A driverless truck carries its computer and safety electronics in a wide, shallow housing on its mast. This part is the housing's body; a removable front with a touchscreen closes it with six M4 screws.

From the middle of the back:
- Two mast arms hold it, with M8 threads 322 mm out each side, 35 mm up and 15 mm down.
- The equipment panel is 680 x 260 mm, 75 mm deep with its units, and fastens at the same four points. With its units it weighs about 6 kg; all the electronics in the housing give off 80 W, without fans.
- A 22 mm stop button on each end stands 39 mm proud; 850 mm over both is the limit.
- The front is bent from 1.5 mm sheet, 297 mm high inside, with bends of 12 mm inside radius. Its inner face lies 93.5 mm from the back. Its screws, three above and three below, lie 63 mm from the back, in the middle and 250 mm to each side.
- Cables: one M32 gland from below near the left end, two M16 from behind, an aerial on top.
- Dry halls, 5 to 35 °C, no hosing down.
- 200 a year.

One blank of 1.5 mm DC01 is laser-cut with every opening and bent up to a tray 700 mm wide, 296 high and 93.5 deep. That takes the panel with 17 mm to spare in front of its deepest unit, and makes 778 mm over the buttons.

Thin sheet is enough because it doesn't carry the equipment. The four M8 bolts go through panel and back into the mast arms, so the sheet is only clamped between them.

The front goes over the top and bottom walls, where clinch nuts give six M4 threads in sheet too thin to tap. A tray as high as the front is inside, 297 mm, would leave it no room to slide: powder of some 0.08 mm on each of the four meeting faces makes it about 0.3 mm tight. So the tray is 296 mm high, 0.5 mm less at top and bottom, and the painted front slides on with about 0.3 mm to spare at each. The end walls have their front corners rounded to 14 mm, to fit inside the front's bends.

About 0.6 m² of painted steel sheds 80 W at roughly 20 K above the hall. The bent corners stay open by about 2 mm: fine for a dry hall, not for washing. Cut edges are brushed and the tray is powder coated.

The part in CadQuery (millimetres):

```python
"""Computer box."""

import cadquery as cq

EDGE_BREAK = 0.3

CONDUIT_AT = (388, -283)
POST_Y = 322
ARM_Z, ARM_SCREWS = 1620, 50
CASE_BACK, CASE_DEPTH, CASE_WIDTH, CASE_HEIGHT, CASE_Z = 370, 95, 700, 300, 1610  # computer box
CASE_T, CASE_EDGE, CASE_LAP = 1.5, 12, 42
CASE_PLAY = 0.5  # between box and front, at top and bottom, before both are powder coated
CASE_LID_SCREWS = (-250, 0, 250)
STOP_BUTTON_X, GLAND_X, AERIAL_Y = 428, 28, -310
BACK_GLANDS = ((-292, ARM_Z - CASE_Z), (108, 96))  # M16, for the fork camera and the mast: y and z
CLEAR = {3: 3.4, 4: 4.5, 5: 5.5, 6: 6.6, 8: 9, 10: 11, 12: 13.5}

CASE_SCREW_X = CASE_DEPTH - CASE_LAP + 10


def block(x, y, z):
    """A box standing on the YZ plane."""
    return cq.Workplane("XY").box(x, y, z, centered=(False, True, True))


def computer_box_sheet():
    w, h, t, front = CASE_WIDTH / 2, CASE_HEIGHT / 2 - CASE_T - CASE_PLAY, CASE_T, CASE_DEPTH - CASE_T

    # back with the two ends, their front corners rounded
    end_height = 2 * (h - 2 * t - 0.5)
    ends = (
        block(front, 2 * w, end_height)
        .edges("|Z and <X").fillet(2 * t)
        .cut(block(front, 2 * (w - t), end_height).edges("|Z and <X").fillet(t).translate((t, 0, 0)))
        .intersect(block(front, 2 * w, 2 * h).edges("|Y and >X").fillet(CASE_EDGE + 2))
    )

    # back with top and bottom
    lap_depth, lap_width = front - CASE_EDGE - 2, 2 * (w - 2 * t - 0.5)
    laps = (
        block(lap_depth, lap_width, 2 * h)
        .edges("|Y and <X").fillet(2 * t)
        .cut(block(lap_depth, lap_width, 2 * (h - t)).edges("|Y and <X").fillet(t).translate((t, 0, 0)))
    )

    fixings = (
        cq.Workplane("YZ", origin=(0, 0, ARM_Z - CASE_Z))
        .rarray(2 * POST_Y, ARM_SCREWS, 2, 2)
        .circle(CLEAR[8] / 2)
        .extrude(t)
    )
    lid_screws = (
        cq.Workplane("XY")
        .pushPoints([(CASE_SCREW_X, y) for y in CASE_LID_SCREWS])
        .circle(5.4 / 2)
        .extrude(h, both=True)
    )  # clinch nuts M4
    buttons = (
        cq.Workplane("XZ").center(STOP_BUTTON_X - CASE_BACK, 0).circle(22.3 / 2).extrude(w, both=True)
    )  # 22 mm control units
    gland = cq.Workplane("XY").center(GLAND_X, CONDUIT_AT[1]).circle(32.2 / 2).extrude(-h)  # M32 gland
    back_glands = cq.Workplane("YZ").pushPoints(BACK_GLANDS).circle(16.2 / 2).extrude(t)
    aerial = cq.Workplane("XY").center(GLAND_X, AERIAL_Y).circle(6.5 / 2).extrude(h)  # SMA socket

    return (
        ends.union(laps)
        .cut(fixings)
        .cut(lid_screws)
        .cut(buttons)
        .cut(gland)
        .cut(back_glands)
        .cut(aerial)
    )


def is_square(edge):
    """Whether an edge runs along the outline of a skin, not round a hole, through the sheet or along a bend."""
    if edge.IsClosed() or edge.Length() < CASE_T + 0.1:
        return False
    return edge.geomType() != "LINE" or edge.Center().x > 2 * CASE_T + 0.1


def make_computer_box():
    """The cut and bent plate with the square edges of both its skins broken."""
    return computer_box_sheet().edges().filter(is_square).chamfer(EDGE_BREAK)


result = make_computer_box()
```
